This piece is the seat by which a 225 kg painting robot, payload included, hangs on its welded wall frame. Take the seat's centre as the datum, x downward and y to the right as seen from the robot. Behind it run two horizontal rails, covering x 168.4 to 270 above and below, and two posts, 101.6 wide, centred at y ±175. It is welded to the rails.

The robot's foot is 366 mm square. Above it the robot's cable tunnel runs on to x -265, between y -104 and 76, and seals on the seat with foam. It has four M16 bolts at (±146, ±146), which reach 16 mm beyond the foot, and two 12 mm dowels at (152, 112) and (-112, -152). The robot tries to tip off the wall with 3.4 kN m. The seat must be flat after welding, and for that the frame is bolted to a mill through 16 mm holes at (±233, ±142). 300 a year.

A plain plate can bridge the rails, and S235 welds to them without trouble. At 532 x 436 mm it laps each rail by 97.6 mm and ends 4 mm short of the rail's far side. At the top that is 1 mm past the cable tunnel.

Tipping pulls 3.4 kN m / 0.292 m = 11.6 kN on one pair of bolts. They sit 22.4 mm from the rail's edge, so the plate bends at only about 13 MPa across the bolt holes. The thickness comes from the threads instead: 17.5 mm gives each M16 bolt its full 16 mm of engagement.

The outline and the four 16 mm holes are laser-cut from 19.05 mm plate. The M16 holes are tapped before welding, while the tap can still run out at the back; afterwards the posts close them. Milling the seat to 17.5 mm after welding removes the distortion. The cutter goes round the heads of the four fixture bolts, so the plate keeps its 19.05 mm there; foot and tunnel lie clear of them. Then the dowel holes are reamed, 13 mm deep.

The part in CadQuery (millimetres):

```python
"""Mounting plate. Its back, which lies on the rails, is on z = 0; the seat is at z = 17.5."""

import cadquery as cq


def grid(width, height):
    """The corners of a rectangle."""
    return [(i * width / 2, j * height / 2) for i, j in ((1, 1), (-1, 1), (-1, -1), (1, -1))]


MOUNT_PLATE = (436, 532, 17.5)
FIXTURE_HOLES, FIXTURE_HOLE_D = grid(466, 284), 16  # they go on through the rails, and bolt the welded frame to the mill
FOOT_BOLTS, FOOT_BOLT_D = grid(292, 292), 16
FOOT_DOWELS, DOWEL_D = [(152, 112), (-112, -152)], 12  # the dowels let the base on one way only
DOWEL_DEPTH = 13
PILOT_D, PILOT_DEPTH = DOWEL_D - 0.2, DOWEL_DEPTH + 1

plate = (
    cq.Workplane("XY")
    .box(MOUNT_PLATE[1], MOUNT_PLATE[0], MOUNT_PLATE[2], centered=(True, True, False))
    .edges("|Z")
    .fillet(3)
)

result = (
    plate.faces(">Z")
    .workplane(origin=(0, 0, 0))
    .pushPoints(FIXTURE_HOLES)
    .hole(FIXTURE_HOLE_D)
    # base threads
    .faces(">Z")
    .workplane(origin=(0, 0, 0))
    .pushPoints(FOOT_BOLTS)
    .hole(FOOT_BOLT_D)
    # dowel holes
    .faces(">Z")
    .workplane(origin=(0, 0, 0))
    .pushPoints(FOOT_DOWELS)
    .hole(PILOT_D, PILOT_DEPTH)
    .faces(">Z")
    .workplane(origin=(0, 0, 0))
    .pushPoints(FOOT_DOWELS)
    .hole(DOWEL_D, DOWEL_DEPTH)
)
```
